On each axle of a four-wheel-steered robot, one cylinder turns one wheel, and this link makes the other wheel follow. It joins two bought ball rod ends whose eyes are 1,240 mm apart. Each rod end has an M24 × 2 male shank that ends 94 mm from its eye, with thread from 37 mm on, and a lock nut 12 mm thick. The length must be adjustable to set the wheels parallel. With the far wheel on its stop and the cylinder at full pressure, the link is squeezed with 38 kN. It hangs in the open, in mud and spray. A year's build takes 100.

Squeezed between two ball joints, a long link fails by buckling. For a 36 mm round bar over 1,240 mm, Euler's load is π² × 210,000 × 82,400 / 1,240² = 111 kN, almost three times the 38 kN. A 25 mm bar would buckle at 26 kN.

The diameter also leaves 6 mm of wall around an M24 thread, where the stress is about 67 MPa.

The rod is sawn from C45 bar to 1,120 mm and tapped M24 × 2 at both ends. Each shank then enters 34 mm, and 60 mm remains from eye to rod for the lock nut. The holes are 42 mm deep, so each rod end can still go 8 mm further in when the wheels are set.

A plain bar needs no welds in the steering line. Zinc plating protects it.

CAD program (CadQuery, mm):

```python
"""Tie rod."""

import cadquery as cq

KINGPIN_X = 570
ARM_EYE = (50, 180)
TIE_EYES = 2 * (KINGPIN_X + ARM_EYE[0])
TIE_D, TIE_SETBACK = 36, 60

length = TIE_EYES - 2 * TIE_SETBACK
result = (
    cq.Workplane("XY")
    .circle(TIE_D / 2)
    .extrude(length)
    .cut(cq.Workplane("XY").circle(24 / 2).extrude(42))
    .cut(cq.Workplane("XY", origin=(0, 0, length)).circle(24 / 2).extrude(-42))
)
```
